A crate gripper's frame has to be joined to a robot's tool flange, ISO 9409-1-125-6-M10, with its 80 mm centring bore and 10 mm locating hole. The frame offers two parallel 40 mm square tubes, 190 mm apart between centres, each with two sleeved holes for M10 bolts 130 mm apart. The joint carries up to 210 kg centred 240 mm in front of the flange and 2,000 N·m of twist at peak. Outside a 75 mm radius, a fixed part of the robot comes within 3 mm of the flange's face plane as the flange turns. It is washed daily, and 1,000 are wanted a year.

The frame's bolts lie 115 mm from the centre and the flange's screws at 62.5 mm, so a round plate can hold both patterns. It is 260 mm across and 25 mm thick, turned from 6061-T6 to spare the arm weight.

A 79.96 mm spigot, 5 mm high, centres it in the flange. A 10 mm dowel hole fixes its angle. Six M10 screws go up from below on 15 mm of metal. At 210 × 9.81 × 0.24 = 494 N·m the hardest loaded sees 4 × 494 / (6 × 0.125) = 2.6 kN.

The four frame bolts go down from above. With only 3 mm free over the plate, their 10 mm heads must not stand out, so they sit in 10.5 mm counterbores.

A 50 mm hole through the middle saves weight.

The part in FreeCAD (millimetres):

```python
"""Adapter. The flange's face is z = 0 and Z points into the flange, so the plate and the frame lie below it."""

import math
import FreeCAD as App
import Part
from FreeCAD import Vector

LEAD_IN = 0.5
SLIP = 0.04
CLEAR = {3: 3.4, 4: 4.5, 5: 5.5, 6: 6.6, 8: 9, 10: 11, 12: 13.5, 16: 17.5, 20: 22, 24: 25}
Z = Vector(0, 0, 1)


def polar(radius, angle):
    return radius * math.cos(math.radians(angle)), radius * math.sin(math.radians(angle))


def circle_of(pcd, count, start=0):
    return [polar(pcd / 2, start + 360 * k / count) for k in range(count)]


def grid(a, b):
    return [(a / 2, -b / 2), (a / 2, b / 2), (-a / 2, b / 2), (-a / 2, -b / 2)]


FLANGE_BORE = 80
TOOL_SPOTS = circle_of(125, 6)
TOOL_PIN = [polar(62.5, 30)]
ADAPTER_D = 260
ADAPTER_THICK = 25
BRIDGE_X = 95
BOSS_R = (FLANGE_BORE - SLIP) / 2
ADAPTER_OUTSIDE = [
    (ADAPTER_D / 2 - 1, -ADAPTER_THICK),
    (ADAPTER_D / 2, -ADAPTER_THICK + 1),
    (ADAPTER_D / 2, -1),
    (ADAPTER_D / 2 - 1, 0),
    (BOSS_R, 0),
    (BOSS_R, 4),
    (BOSS_R - 1, 5),
]
ADAPTER_INSIDE = [
    (25 + LEAD_IN, -ADAPTER_THICK),
    (25, -ADAPTER_THICK + LEAD_IN),
    (25, 5 - LEAD_IN),
    (25 + LEAD_IN, 5),
]
BRIDGE_SPOTS = grid(2 * BRIDGE_X, 130)


def turned(outside, inside):
    """A solid of revolution between two (radius, z) lines."""
    points = [Vector(r, 0, z) for r, z in outside + inside[::-1]]
    half = Part.Face(Part.makePolygon(points + points[:1]))
    return half.revolve(Vector(0, 0, 0), Z, 360)


cutters = []

# tool: counterbored from below
for x, y in TOOL_SPOTS:
    cutters.append(Part.makeCylinder(CLEAR[10] / 2, 16, Vector(x, y, -15)))
    cutters.append(Part.makeCylinder(17 / 2, 10, Vector(x, y, -15), -Z))

# pin: drilled 11 deep, reamed 10 deep
drill = 10 - 0.25
pin = turned(
    [(0, -11 - 0.3 * drill), (drill / 2, -11), (drill / 2, -10), (5, -10), (5, 0)],
    [(0, 0)],
)
for x, y in TOOL_PIN:
    cutters.append(pin.translated(Vector(x, -y, 0)))

# bridges: counterbored from above
for x, y in BRIDGE_SPOTS:
    cutters.append(Part.makeCylinder(CLEAR[10] / 2, ADAPTER_THICK - 10.5 + 1, Vector(x, y, -10.5), -Z))
    cutters.append(Part.makeCylinder(17 / 2, 10.5, Vector(x, y, -10.5)))

adapter = turned(ADAPTER_OUTSIDE, ADAPTER_INSIDE).cut(cutters)

result = adapter
Part.show(result)
```
